From the floor, a hook stick that can only pull down has to turn a breaker's shaft both ways: 26.5° between OFF and ON, and 2.5° past OFF to reset, which takes 7.5 N m and may need no more than 150 N at the stick. The shaft's end is 18 mm in diameter with flats 12 mm apart and 2.8 mm long, and a fixed tongue, 14 mm wide and 3 mm thick, stands 40 mm above its axis to end the swing. Midway between OFF and ON the flats stand upright; seen from the front, the shaft turns anticlockwise to ON. Padlocks with 6 to 8 mm shackles must hold OFF against that tongue. The stick may slant, so allow the full 150 N straight out from the door as well; indoor use, 1,500 a year.

Since the stick only pulls, the handle has an eye on each side of the shaft, one for ON and one for OFF. At 105 mm, resetting takes 7.5/0.105 = 71 N, which leaves about half of the 150 N for friction.

An outward pull is the hard case. Where the 30 mm arm leaves the 54 mm wide middle, it bends with 150 × 78/(30 × 3.04²/6) = 253 MPa. Mild steel yields at 235 MPa, so the plate is S355. It is flat, laser-cut in one pass and zinc plated.

A slot about 34 mm long surrounds the tongue, and its ends stop the swing at ON and at reset. Midway through the swing its inner edge leaves 5.4 mm below the tongue, so 6 and 8 mm shackles both jam there. With the slot centred on the tongue, that edge would lie 2 mm farther in: the gap would be 7.3 mm, and a 6 mm shackle would slip past with 1.3 mm to spare. At OFF, where the slot slants away from the tongue, an 8 mm shackle still goes in.

The 18 mm eyes keep 6 mm of steel around them.

The part in FreeCAD (millimetres):

```python
"""Handle."""

import FreeCAD as App
import Part
from FreeCAD import Vector
from math import cos, radians, sin

PLATE = 3.04


def swung(point, about, angle):
    """A point of the plate turned about another; a positive angle is anticlockwise, seen from the front."""
    x, z, a = point[0] - about[0], point[1] - about[1], radians(angle)
    return about[0] + x * cos(a) - z * sin(a), about[1] + x * sin(a) + z * cos(a)


SHAFT_D = 18
FLATS = 12
HANDLE_ARM = 105
HANDLE_SWING = 26.5
RESET = 2.5
STOP_R = 40
STOP_W = 14


def upright(shape):
    """The edges of a prism that run along z."""
    return [e for e in shape.Edges if abs(e.Vertexes[0].Z - e.Vertexes[-1].Z) > 1]


def profile(outline, t, r):
    """An outline with rounded corners, t thick about its plane."""
    points = [Vector(x, y, -t / 2) for x, y in outline]
    face = Part.Face(Part.makePolygon(points + points[:1]))
    prism = face.extrude(Vector(0, 0, t))
    return prism.makeFillet(r, upright(prism))


def slot(length, width, t):
    """A slot along x, length between the centres of its round ends."""
    x, r = length / 2, width / 2
    edges = [
        Part.LineSegment(Vector(-x, -r, 0), Vector(x, -r, 0)),
        Part.Arc(Vector(x, -r, 0), Vector(x + r, 0, 0), Vector(x, r, 0)),
        Part.LineSegment(Vector(x, r, 0), Vector(-x, r, 0)),
        Part.Arc(Vector(-x, r, 0), Vector(-x - r, 0, 0), Vector(-x, -r, 0)),
    ]
    face = Part.Face(Part.Wire([e.toShape() for e in edges]))
    return face.extrude(Vector(0, 0, t))


def keyed_hole():
    width = FLATS + 0.1
    key = Part.makeCylinder(SHAFT_D / 2 + 0.05, 40, Vector(0, 0, -20))
    return key.common(Part.makeBox(width, 2 * SHAFT_D, 40, Vector(-width / 2, -SHAFT_D, -20)))


hub = Part.makeBox(54, STOP_R + 26, PLATE, Vector(-27, STOP_R / 2 - (STOP_R + 26) / 2, 0))
hub = hub.makeFillet(8, upright(hub))
handle = slot(2 * HANDLE_ARM, 30, PLATE).fuse(hub).removeSplitter()

turns = ((1, -HANDLE_SWING / 2), (-1, HANDLE_SWING / 2 + RESET))
# The slot lies 1 mm off the tongue's middle, so that its inner edge is close enough to jam a 6 mm shackle
ends = [swung((s * STOP_W / 2, STOP_R + 1 + s * e), (0, 0), turn) for s, turn in turns for e in (-5, 5)]
handle = handle.cut(profile(ends, 4 * PLATE, r=1))
for x in (-HANDLE_ARM, HANDLE_ARM):
    handle = handle.cut(Part.makeCylinder(18 / 2, 3 * PLATE, Vector(x, 0, -PLATE)))
handle = handle.cut(keyed_hole())

result = handle
Part.show(result)
```
